A paint robot's belt drive needs a removable cover, 200 a year, that keeps solvent vapour out and holds clean air at up to 60 mbar. It seals, over a 2 mm rubber gasket squeezed to 1.7 mm, on a flat cheek whose outline is a band round four circles, given as x, z and radius from the reducer's axis: 0/0/190, 75/-399/50, 645/-409/40 and 645/122/40, with a 22 mm rim that takes M6 screws. From the cheek's face the reducer's shaft stands out 99 mm at 0/0, and an 87 mm pulley runs at 385/-196, its shaft 80 mm high; a relief valve with an M20 × 1.5 thread has to go somewhere low on the outside, and fitters take the cover off to change the belt.

The cover is a shallow tray nearly 900 mm long. Sand casting in A356 gives it in one airtight piece from a simple pattern, under one core, with the flange up.

The outer face stands 120 mm from the cheek. With a 5 mm wall that leaves 16 mm over the reducer's shaft. The walls slope inward to a smaller flat face, so they leave the mould easily, and the edges there are rounded.

At 60 mbar the air pushes on about 0.44 m² inside the gasket with 2.6 kN, or 110 N for each of 24 M6 screws. Strength is no issue; the screws are there to press the gasket evenly, one about every 110 mm along an 8 mm flange. The flange is milled flat after casting, and each screw has a spot face 11 mm across, because the face under the head is otherwise left as cast. The valve's thread is cut into a boss on the inside, which gives it 12 mm of metal.

The part in CadQuery (millimetres):

```python
"""Near cover, in the robot's coordinates: the reducer's axis lies at x = -400, z = 915, the cheek's face at y = -215, and the cover stands out from it toward -y."""

import math
import cadquery as cq

SHOULDER_X, SHOULDER_Z = -400, 915
STOCK = 3
GASKET_SET = 1.7
CLEAR = {3: 3.4, 4: 4.5, 5: 5.5, 6: 6.6, 8: 9, 10: 11, 12: 13.5, 16: 17.5}
VENT_THREAD = (20, 1.5)
DECK_Z = (366, 466)
DECK_TOP = DECK_Z[1]
CHEEK = [(SHOULDER_X, SHOULDER_Z, 190), (-325, DECK_TOP + 50, 50), (245, DECK_TOP + 40, 40), (245, 1037, 40)]  # x, z, radius
CHEEK_OUT = 215
CHEEK_RIM = 22
COVER_FACE, COVER_WALL, COVER_FLANGE, COVER_SCREW_COUNT = 335, 5, 8, 24
COVER_TOP = [(SHOULDER_X, SHOULDER_Z, 124), (-285, 545, 40), (200, 540, 35), (190, 983, 35)]  # the flat face
COVER_VENT = (-83, 556)
COVER_SPOT_FACE = (11, 1.5)  # under each screw's head


def outward(a, b):
    """The direction of the normal of the tangent from circle a to circle b, going round anticlockwise."""
    return math.atan2(b[1] - a[1], b[0] - a[0]) - math.acos((a[2] - b[2]) / math.dist(a[:2], b[:2]))


def on_circle(circle, angle, inset):
    x, y, radius = circle
    return x + (radius - inset) * math.cos(angle), y + (radius - inset) * math.sin(angle)


def hull(workplane, circles, inset=0):
    """The outline inside a band drawn round circles (x, y, radius), listed anticlockwise."""
    outline = workplane.moveTo(*on_circle(circles[0], outward(circles[-1], circles[0]), inset))
    for before, this, after in zip(circles[-1:] + circles[:-1], circles, circles[1:] + circles[:1]):
        a, b = outward(before, this), outward(this, after)
        half = (b - a) % (2 * math.pi) / 2
        outline = outline.threePointArc(on_circle(this, a + half, inset), on_circle(this, b, inset))
        outline = outline.lineTo(*on_circle(after, b, inset))
    return outline.close()


def seen_from_side(out):
    """A workplane (x, z) that faces -y, at a distance out from the robot's middle."""
    return cq.Workplane("XZ", origin=(0, -out, 0))


def cover_screws():
    band = cq.Face.makeFromWires(hull(cq.Workplane("XY"), CHEEK, CHEEK_RIM / 2).val()).outerWire()
    points = [band.positionAt(k / COVER_SCREW_COUNT) for k in range(COVER_SCREW_COUNT)]
    return [(p.x, p.y) for p in points]


COVER_SEAT = CHEEK_OUT + GASKET_SET
COVER_BACK = COVER_SEAT + COVER_FLANGE


def cover_dome(wall=0):
    """The cover's raised part, or with a wall the room inside it."""
    foot = hull(seen_from_side(COVER_BACK), CHEEK, CHEEK_RIM - 2 + wall * 1.2).val()
    face = hull(seen_from_side(COVER_FACE - wall), COVER_TOP, wall * 0.6 - 4).val()
    dome = cq.Workplane(obj=cq.Solid.makeLoft([foot, face], True))
    return dome.faces("<Y").edges().fillet(12 - wall)


# outside, with its flange
flange = hull(seen_from_side(COVER_SEAT - STOCK), CHEEK, 2).extrude(COVER_FLANGE + STOCK, taper=3)
body = cover_dome().union(flange)
root = body.faces("|Y").faces(">Y[1]").val().innerWires()[0]
body = body.newObject(root.Edges()).fillet(3)

# the room inside, less the vent's boss
mouth = hull(seen_from_side(COVER_SEAT - STOCK), CHEEK, CHEEK_RIM - 2 + COVER_WALL * 1.2).extrude(COVER_FLANGE + STOCK)
boss = (
    cq.Workplane("ZX", origin=(COVER_VENT[0], -COVER_FACE, COVER_VENT[1]))
    .circle(44 / 2)
    .extrude(12, taper=10)
)
room = cover_dome(COVER_WALL).union(mouth).cut(boss)

casting = body.cut(room)

# the seat is machined flat
stock = (
    cq.Workplane("XZ", origin=(SHOULDER_X, -COVER_SEAT, SHOULDER_Z))
    .rect(2000, 2000)
    .extrude(-2 * STOCK)
)
cover = casting.cut(stock)

cover = (
    cover.copyWorkplane(seen_from_side(COVER_BACK))
    .pushPoints(cover_screws())
    .cboreHole(CLEAR[6], *COVER_SPOT_FACE)
)
cover = (
    cover.copyWorkplane(seen_from_side(COVER_FACE))
    .pushPoints([COVER_VENT])
    .hole(VENT_THREAD[0])
)

result = cover
```
